One person carries this survey boat by a straight bar that joins its stern frame to its mast. Design the bar.

- Both ends sit in round sockets of 25.1 mm bore that clamp by pinching. The aft socket is 60 deep and the forward one 45; their floors are 317 apart.
- For service the forward socket is slackened and slid off the end.
- A foam sleeve, 164 long and 24.2 in the bore, is stretched onto the free length.
- A snatch of 260 N upward, at the worst place between the sockets.
- Wet hands, sun, brackish water; the boat should be as light as it can.
- 25 a year.

The sockets settle the outside at 25 mm and the length at no more than 317, so what is left to choose is the wall. The free span is 317 − 60 − 45 = 212 mm. With 260 N in its middle and no help from the sockets, the bending moment is 260 × 212 / 4 = 13.8 N m.

A 1 mm wall has a section modulus of 435 mm³, so the stress is 32 MPa against a yield near 240 for 6061-T6. It bends by about 0.14 mm. The tube weighs 64 g; a 1.5 mm wall would add 30 g for strength that isn't needed.

There are no holes. The sockets pinch, so the forward one slides off freely, and no bolt hole weakens the thin wall. The tube is sawn and anodised black against brackish water.

The bar is sawn to 315. At 317 it would touch both floors and leave nothing for errors of saw, sockets and deck: any excess would push the mast out of place. The 2 mm of end play takes up these errors, and the sockets still hold at least 43 mm of each end.

The part in OpenSCAD (millimetres):

```openscad
// Handle.

$fn = 96;

POST_X = 90;
TUBE_D = 25;
LIGHT_WALL = 1;  // of handle and mast
TEE_FLOOR = 15;
MAST_X = 460;
MAST_TEE_FLOOR = 38;
HANDLE_PLAY = 2;  // between the sockets' floors, for errors of saw, sockets and deck

HANDLE_L = MAST_X - MAST_TEE_FLOOR - POST_X - TEE_FLOOR - HANDLE_PLAY;

module tube(d, length, wall) {
    rotate([90, 0, 90])
        linear_extrude(length)
            difference() {
                circle(d = d);
                circle(d = d - 2 * wall);
            }
}

tube(TUBE_D, HANDLE_L, LIGHT_WALL);
```
